Two of these, face to face in the plane of the balls, keep nine 12 mm balls evenly spaced on a 60 mm pitch circle and travel round with them at up to 600 rpm. They run in grease between an inner ring of 52 mm and an outer ring with a 68 mm bore, and the seals begin 7.5 mm to each side of the plane of the balls. Nine 1.5 mm rivets with 2.8 mm heads join the two halves, midway between the balls on the same pitch circle. The only load is the push of balls that run slightly ahead or behind, at temperatures up to 80 °C, and 400,000 halves a year are needed.

Light loads and 400,000 pieces a year suit a pressing, here of 0.8 mm DC01 strip. A ring is blanked, nine round pockets are formed in it and the rim is trimmed.

The band is 6.5 mm wide, from 53.5 to 66.5 mm in diameter, which leaves 0.75 mm to each bearing ring. The pockets have a radius of 6.15 mm, so each ball has 0.15 mm of play all round. Their backs stand 6.95 mm from the plane of the balls, 0.55 mm short of the seals.

The pockets run into the flats with a 2 mm radius on the outside, so the strip bends without a sharp root and keeps one thickness. Each flat between two pockets has a 1.6 mm hole for a rivet to the other half. The holes are pierced last, because forming would pull them out of place.

The model, in build123d:

```python
"""Cage half."""

import math
from build123d import *

BALLS, BALL_D, PITCH_D = 9, 12, 60
CAGE_T, POCKET_PLAY, POCKET_ROOT_R = 0.8, 0.15, 2
CAGE_WIDTH = 6.5
RIVET_HOLE_D = 1.6
POCKET_R = BALL_D / 2 + POCKET_PLAY
BALL_STEP = 360 / BALLS
HANGING = (Align.CENTER, Align.CENTER, Align.MAX)


def make_pockets(radius, root_r, level, outside_d=PITCH_D + 2 * BALL_D):
    """One face of the cage as a solid: a disc with a round-rooted dome at each ball."""
    root_z = level + root_r
    root_x = math.sqrt((radius + root_r) ** 2 - root_z**2)
    share = radius / (radius + root_r)
    with BuildPart() as dome:
        with BuildSketch(Plane.XZ):
            with BuildLine():
                Polyline((0, radius), (0, level), (root_x, level))
                RadiusArc((root_x, level), (root_x * share, root_z * share), root_r)
                RadiusArc((root_x * share, root_z * share), (0, radius), -radius)
            make_face()
        revolve(axis=Axis.Z)
    with BuildPart() as pockets:
        with Locations((0, 0, level)):
            Cylinder(outside_d / 2, BALL_D, align=HANGING)
        with PolarLocations(PITCH_D / 2, BALLS):
            add(dome.part)
    return pockets.part


with BuildPart() as cage:
    with BuildSketch():
        Circle((PITCH_D + CAGE_WIDTH) / 2)
        Circle((PITCH_D - CAGE_WIDTH) / 2, mode=Mode.SUBTRACT)
        with PolarLocations(PITCH_D / 2, BALLS, BALL_STEP / 2):
            Circle(RIVET_HOLE_D / 2, mode=Mode.SUBTRACT)
    extrude(amount=BALL_D)
    add(make_pockets(POCKET_R + CAGE_T, POCKET_ROOT_R, CAGE_T), mode=Mode.INTERSECT)
    add(make_pockets(POCKET_R, POCKET_ROOT_R + CAGE_T, 0), mode=Mode.SUBTRACT)

result = cage.part
```
